- Holds a 22 kg battery by its end face in a robot's bay, and carries the electrical parts there. The same part must serve both ends: one stays in the robot, the other comes out with the battery.
- Datum: the end face's middle, at bay floor level.
- On the battery: two M6 threads at ±105 mm, 51 mm up. Its length and height vary by about 1 mm.
- In the floor: two M5 threads at ±105 mm, 26 mm out from the face.
- To carry, each on two M4 screws: a charging block (146 mm apart, centred, 44 mm up); a diode (52 mm apart, at −40, 91 mm up); a floating connector (64 mm apart, at +45, 91 mm up). The connector's 40 × 20 mm nose reaches through to the battery and moves 1 mm.
- Two locating pins with M6 studs, at ±105 mm, 91 mm up.
- Room: 42 mm out; opening 380 × 150 mm.
- Load: 85 N in a hard stop.

A wall against the battery and a foot on the floor make an angle with one bend. I cut it from 5 mm S235 by laser, bend it and zinc plate it. The 85 N hardly matters; the 5 mm is there for the threads, as all carried parts screw straight into the wall without nuts.

The wall is 250 mm long and 114 mm high, and the foot reaches 38 mm out, so it passes through the opening. Battery and floor screws go through slots with 3 mm of travel, upright in the wall and outward in the foot. They take up the battery's tolerance in height and length.

The connector gets a window of 43 × 23 mm, so its nose can float by 1 mm and still not touch.

Every hole is in every piece. The end that stays in the robot uses the pin threads, the other the battery slots. A few unused holes cost less than a second drawing and a second stock item.

CAD program (FreeCAD, mm):

```python
"""Battery clamp. The one at -x stays in the robot, with the pins and the main connector. The one at +x is screwed to the pack and comes out with it.

Drawn at +x, in its place in the robot: x = 0 is the battery's middle and z = 0 the ground, so the end face's middle at bay floor level is (200, 0, 44).
"""

import math

import FreeCAD as App
import Part
from FreeCAD import Vector

CLEAR = {3: 3.4, 4: 4.5, 5: 5.5, 6: 6.6, 8: 9, 10: 11}  # clearance holes; a hole of a thread's own size is tapped
CHARGE_Z = 88
PLATE = 5
BAY_FLOOR_T = 10
FRAME_LOW = 34
BATTERY = (400, 330, 140)
CHARGE_POLES = 80
CONNECTOR_AT = (45, 135)
CONNECTOR_HOLES = (64, 0)
CONNECTOR_NOSE = (40, 20, 19)
CONNECTOR_FLOAT = 1
BATTERY_PINS = [(-105, 135), (105, 135)]
BAY_FLOOR = FRAME_LOW + BAY_FLOOR_T
CLAMP_L, CLAMP_TOP, CLAMP_FOOT = 250, 158, 238
CLAMP_FLOOR_HOLES, CLAMP_BATTERY_HOLES, CHARGE_EARS = [(226, -105), (226, 105)], [(-105, 95), (105, 95)], 146
DIODE_AT = (-CHARGE_POLES / 2, 135)
DIODE_HOLES = (52, 0)


def grid(across, along, at=(0, 0)):
    """The corners of a rectangle; two points if one side is nil."""
    return sorted({(at[0] + i * across / 2, at[1] + j * along / 2) for i in (-1, 1) for j in (-1, 1)})


def holes(x, points, d, depth):
    """Plain holes into the upright's face at x; the points are (y, z)."""
    return [Part.makeCylinder(d / 2, depth, Vector(x, y, z), Vector(-1, 0, 0)) for y, z in points]


def slot(at, along, down, length, width, depth):
    """A slot from the point at; length is between the centres of its ends."""
    a, b = at - along * (length / 2), at + along * (length / 2)
    tip, edge = along * (width / 2), along.cross(down) * (width / 2)
    outline = [
        Part.LineSegment(a + edge, b + edge),
        Part.Arc(b + edge, b + tip, b - edge),
        Part.LineSegment(b - edge, a - edge),
        Part.Arc(a - edge, a - tip, a + edge),
    ]
    return Part.Face(Part.Wire([g.toShape() for g in outline])).extrude(down * depth)


def bent_section(x, z, x_end, z_end, y, thickness, radius):
    """The section of a sheet bent at right angles; (x, z) is its outer corner, radius is the inside one."""
    outer = radius + thickness
    cx, cz = x + outer, z + outer
    c = math.sqrt(0.5)

    def p(px, pz):
        return Vector(px, y, pz)

    outline = [
        Part.LineSegment(p(x, z_end), p(x, cz)),
        Part.Arc(p(x, cz), p(cx - outer * c, cz - outer * c), p(cx, z)),
        Part.LineSegment(p(cx, z), p(x_end, z)),
        Part.LineSegment(p(x_end, z), p(x_end, z + thickness)),
        Part.LineSegment(p(x_end, z + thickness), p(cx, z + thickness)),
        Part.Arc(p(cx, z + thickness), p(cx - radius * c, cz - radius * c), p(x + thickness, cz)),
        Part.LineSegment(p(x + thickness, cz), p(x + thickness, z_end)),
        Part.LineSegment(p(x + thickness, z_end), p(x, z_end)),
    ]
    return Part.Face(Part.Wire([g.toShape() for g in outline]))


upright, face = BATTERY[0] / 2, BATTERY[0] / 2 + PLATE
section = bent_section(upright, BAY_FLOOR, CLAMP_FOOT, CLAMP_TOP, -CLAMP_L / 2, PLATE, PLATE)
clamp = section.extrude(Vector(0, CLAMP_L, 0))

cuts = holes(face, grid(CHARGE_EARS, 0, (0, CHARGE_Z)) + grid(*DIODE_HOLES, DIODE_AT) + grid(*CONNECTOR_HOLES, CONNECTOR_AT), 4, PLATE)
cuts += holes(face, BATTERY_PINS, 6, PLATE)

width, height = CONNECTOR_NOSE[0] + 3 * CONNECTOR_FLOAT, CONNECTOR_NOSE[1] + 3 * CONNECTOR_FLOAT
window = Part.makeBox(PLATE, width, height, Vector(upright, CONNECTOR_AT[0] - width / 2, CONNECTOR_AT[1] - height / 2))
cuts.append(window.makeFillet(2, [e for e in window.Edges if e.BoundBox.XLength > PLATE / 2]))

# the slots take up the battery's tolerance
for y, z in CLAMP_BATTERY_HOLES:
    cuts.append(slot(Vector(face, y, z), Vector(0, 0, 1), Vector(-1, 0, 0), 3, CLEAR[6], PLATE))
for x, y in CLAMP_FLOOR_HOLES:
    cuts.append(slot(Vector(x, y, BAY_FLOOR + PLATE), Vector(1, 0, 0), Vector(0, 0, -1), 3, CLEAR[5], PLATE))

result = clamp.cut(cuts)
Part.show(result)
```
